A stepper motor with a brake sits behind the upright axis of our glue robot and needs a cover on its sides and back. Datum: the underside of the plate above it, at mid-width, in the plane of the axis's rail seat; x up, y left, z forward.

The axis's housing closes the front at z -9. The motor, 56.4 mm square, is centred at x -41, y 17 and ends at z -65. Its brake, 56 mm across, goes on to z -94. A moving cable chain loops round the brake; its near side is at z -74. Two leads, 4 and 2.5 mm thick, come in from the chain just under the top plate near y 35.

The top plate is 112 mm wide. Below, another run of chain lies at x -88, and a thin floor plate with its screws must fit above that. The hood carries no load. We need 300 a year.

The chain leaves no room to cover the brake, so the hood stops at z -71, 3 mm short of it, and the brake comes out through a 57.5 mm hole in the back.

What remains is a U, the same over its whole height: an extrusion in 6063, 110 mm wide with 2.5 mm walls, cut to 79 mm. Inside, the back wall is 3.5 mm behind the motor. A folded sheet would need added tabs for its screws. Here the two rear corners are thickened and carry M4 ports from end to end, for the top plate and the floor plate alike. They stay just outside the motor's corner.

A notch in the back wall's upper edge, 20 mm wide and 11 mm deep at y 35, lets the leads in. Three shallow grooves run down each flank.

The part in CadQuery (millimetres):

```python
"""Motor hood."""

import cadquery as cq

COARSE = {3: 0.5, 4: 0.7, 5: 0.8, 6: 1.0, 8: 1.25, 10: 1.5, 12: 1.75}
Z_CENTRES, Z_MIDDLE = 228, -17  # only used here to place the brake's hole
FLOOR = -3
WEB = 6
Z_ENDS = (-149, 155)
Z_BACK = FLOOR - WEB
HOOD_W, HOOD_BACK, HOOD_L, HOOD_T, HOOD_PORT = 110, -71, 79, 2.5, (50, -66)
HOOD_NOTCH = (35, 20, 11)  # across, wide, deep
HOOD_GROOVES = (-19, -42, -64)
BRAKE_D = 56
BOTH = (-1, 1)
HOOD_BRAKE_AT, HOOD_BRAKE_D = (Z_CENTRES / 2 - Z_ENDS[1], -Z_MIDDLE), BRAKE_D + 1.5


def symmetric(half):
    return [*half, *[(-u, v) for u, v in reversed(half)]]


half = HOOD_W / 2
section = symmetric([
    (half, HOOD_BACK),
    (half, Z_BACK - 0.3),
    (half - HOOD_T, Z_BACK - 0.3),
    (half - HOOD_T, HOOD_PORT[1] + 4),
    (HOOD_PORT[0] - 4, HOOD_PORT[1] + 4),
    (HOOD_PORT[0] - 4, HOOD_BACK + HOOD_T),
])
ports = [(s * HOOD_PORT[0], HOOD_PORT[1]) for s in BOTH]
grooves = [(s * (half + 0.9), v) for v in HOOD_GROOVES for s in BOTH]

# Extruded (y, z) section
hood = cq.Workplane("YZ").polyline(section).close().extrude(-HOOD_L)
hood = hood.edges("|X").edges("<Y or >Y").edges("<Z").fillet(3)
hood = (
    hood.edges("|X")
    .filter(lambda e: abs(e.Center().y) < HOOD_PORT[0] and e.Center().z > HOOD_PORT[1] + 3)
    .fillet(3.9)
)
port_cores = cq.Workplane("YZ").pushPoints(ports).circle((4 - COARSE[4]) / 2).extrude(-HOOD_L)
groove_cuts = cq.Workplane("YZ").pushPoints(grooves).circle(1.5).extrude(-HOOD_L)
hood = hood.cut(port_cores).cut(groove_cuts)

# Notch and brake opening in the back
across, wide, deep = HOOD_NOTCH
notch = (
    cq.Workplane("XY", origin=(0, across, HOOD_BACK))
    .box(2 * deep, wide, 2 * HOOD_T)
    .edges("|Z")
    .fillet(4)
)
brake = (
    cq.Workplane("XY", origin=(*HOOD_BRAKE_AT, HOOD_BACK))
    .circle(HOOD_BRAKE_D / 2)
    .extrude(HOOD_T)
)
hood = hood.cut(notch).cut(brake)

# Tapped M4 holes, top and bottom
top = cq.Workplane("YZ").pushPoints(ports).circle(4 / 2).extrude(-11)
bottom = cq.Workplane("YZ", origin=(-HOOD_L, 0, 0)).pushPoints(ports).circle(4 / 2).extrude(11)

result = hood.cut(top).cut(bottom)
```
